This hub joins a foam-filled 200 × 50 mm tyre to the driven axle of a combat robot. Two a year.

All places are from the tyre's middle plane. The tyre needs a 100 mm seat, 36 mm wide between flanges of 112 mm diameter. Its beads won't stretch over a flange, so the inboard one is a separate 4 mm ring.

The axle is 20 mm in diameter and ends 10 mm outboard. It has a 6 mm key that stands 2.5 mm proud and ends 11 mm inboard with a round end. A sprocket's hub, 34 mm in diameter, stops the wheel 29.65 mm inboard. A 34 mm clamping cap, drawn in by a screw in the axle's end, must seat 2 mm outboard.

The wheel carries 270 N at rest, 500 N sideways in a shove, and 23 N m of peak torque. Keep it light: the robot is at its weight limit.

Seat, bore and flange must run true to each other, so the hub is turned from 6061 bar, with the tyre seat and bore cut in one chucking. The outboard flange is solid with it. The other side stays open for the tyre, and four M5 threads at 31 mm radius hold the loose ring.

Torque passes through the key. At the 10 mm shaft radius 23 N m is 2,300 N, and the straight part of the key bears on 15.6 × 2.5 mm: about 59 MPa, moderate for this alloy.

Weight comes out from both faces. Outboard is a dish with four ribs, 3 mm wide and 7 mm high. Inboard, four pockets 16 mm deep leave 10 mm spokes, which also hold the ring's threads. A 4 mm web remains between the two sides. A 36 mm boss reaches in to the sprocket, so the cap's screw clamps the whole stack on the axle.

The part in FreeCAD (millimetres):

```python
"""Wheel hub. Its axis is z, with outboard up; the tyre's middle plane lies at z = 63."""

import math
import FreeCAD as App
import Part
from FreeCAD import Vector

KEY_PLAY = 0.06  # keyways in hubs are D10
TYRE_SEAT = 100
BEAD_W = 36
AXLE_D = 20
CHAIN_Z, WHEEL_Z = 17, 63
AXLE_KEY = (6, 36)
AXLE_KEY_TOP = 12.8
RIM_D, RIM_LIP, DISH_D, DISH_FLOOR, HUB_BOSS = 112, 4, (88, 96), 65, 36
RIBS, RIB_W, RIB_H, RIB_R, RIB_COLLAR = 4, 3, 7, 4.5, 41  # ribs in the dish
RING_SCREWS_R, RING_THREAD = 31, (4.2, 14, 5, 11)  # the inner rim is screwed to the spokes
SPOKE_W, SPOKE_D, SPOKE_DEEP = 10, 90, 16  # the hub is hollow behind that rim
HUB_CAP_D = 34
SPROCKET_T = 5.3  # tooth width
SPROCKET_L = 19  # overall length, teeth and hub


def polar(r, angle):
    return r * math.cos(math.radians(angle)), r * math.sin(math.radians(angle))


HUB_START = CHAIN_Z - SPROCKET_T / 2 + SPROCKET_L


def blind(place, d, deep, thread, thread_deep):
    """A drilled hole with its point, going up from place; a thread is drawn at its full size."""
    drill = Part.makeCylinder(d / 2, deep, place)
    point = Part.makeCone(d / 2, 0, 0.3 * d, place + Vector(0, 0, deep))
    return drill.multiFuse([point, Part.makeCylinder(thread / 2, thread_deep, place)])


def turned(profile):
    """A solid of revolution about z from (radius, z) points."""
    points = [Vector(r, 0, z) for r, z in profile]
    face = Part.Face(Part.makePolygon(points + points[:1]))
    return face.revolve(Vector(0, 0, 0), Vector(0, 0, 1), 360)


BEAD_Z = (WHEEL_Z - BEAD_W / 2, WHEEL_Z + BEAD_W / 2)
HUB_END = BEAD_Z[1] + RIM_LIP
HUB_OUTSIDE = [(HUB_BOSS / 2 - 0.8, HUB_START), (HUB_BOSS / 2, HUB_START + 0.8), (HUB_BOSS / 2, BEAD_Z[0]), (TYRE_SEAT / 2 - 1, BEAD_Z[0]), (TYRE_SEAT / 2, BEAD_Z[0] + 1),
               (TYRE_SEAT / 2, BEAD_Z[1]), (RIM_D / 2, BEAD_Z[1]), (RIM_D / 2, HUB_END - 1.5), (RIM_D / 2 - 1.5, HUB_END)]
RIB_TOP = DISH_FLOOR + RIB_H
HUB_INSIDE = [(DISH_D[1] / 2 + 3, HUB_END), (DISH_D[1] / 2, HUB_END - 3), (DISH_D[0] / 2, RIB_TOP), (HUB_CAP_D / 2 + 0.5, RIB_TOP), (HUB_CAP_D / 2 + 0.5, DISH_FLOOR),
              (AXLE_D / 2 + 0.5, DISH_FLOOR), (AXLE_D / 2, DISH_FLOOR - 0.5), (AXLE_D / 2, HUB_START)]
RING_HOLES = [polar(RING_SCREWS_R, k * 360 / RIBS) for k in range(RIBS)]
HUB_POCKETS = [(DISH_D[0] - 2, RIB_W, DISH_FLOOR, RIB_TOP), (SPOKE_D, SPOKE_W, BEAD_Z[0], BEAD_Z[0] + SPOKE_DEEP)]  # diameter, rib, from, to


def rib_pocket(d, rib, low, high):
    """The hollow between two ribs."""
    base, height = Vector(0, 0, low), high - low
    pocket = Part.makeCylinder(d / 2, height, base).cut(Part.makeCylinder(RIB_COLLAR / 2, height, base))
    pocket = pocket.common(Part.makeBox(RIM_D, RIM_D, height, Vector(rib / 2, rib / 2, low))).Solids[0]
    corners = [e for e in pocket.Edges if e.BoundBox.ZLength > height / 2]
    return pocket.makeFillet(RIB_R, corners)


hub = turned(HUB_OUTSIDE + HUB_INSIDE)
for d, rib, low, high in HUB_POCKETS:
    pocket = rib_pocket(d, rib, low, high)
    hub = hub.cut([pocket.rotated(Vector(0, 0, 0), Vector(0, 0, 1), k * 360 / RIBS) for k in range(RIBS)])
key_w = AXLE_KEY[0] + KEY_PLAY
hub = hub.cut(Part.makeBox(AXLE_KEY_TOP, key_w, 2 * HUB_END, Vector(0, -key_w / 2, -HUB_END)))
hub = hub.cut([blind(Vector(*p, BEAD_Z[0]), *RING_THREAD) for p in RING_HOLES])

result = hub.removeSplitter()
Part.show(result)
```
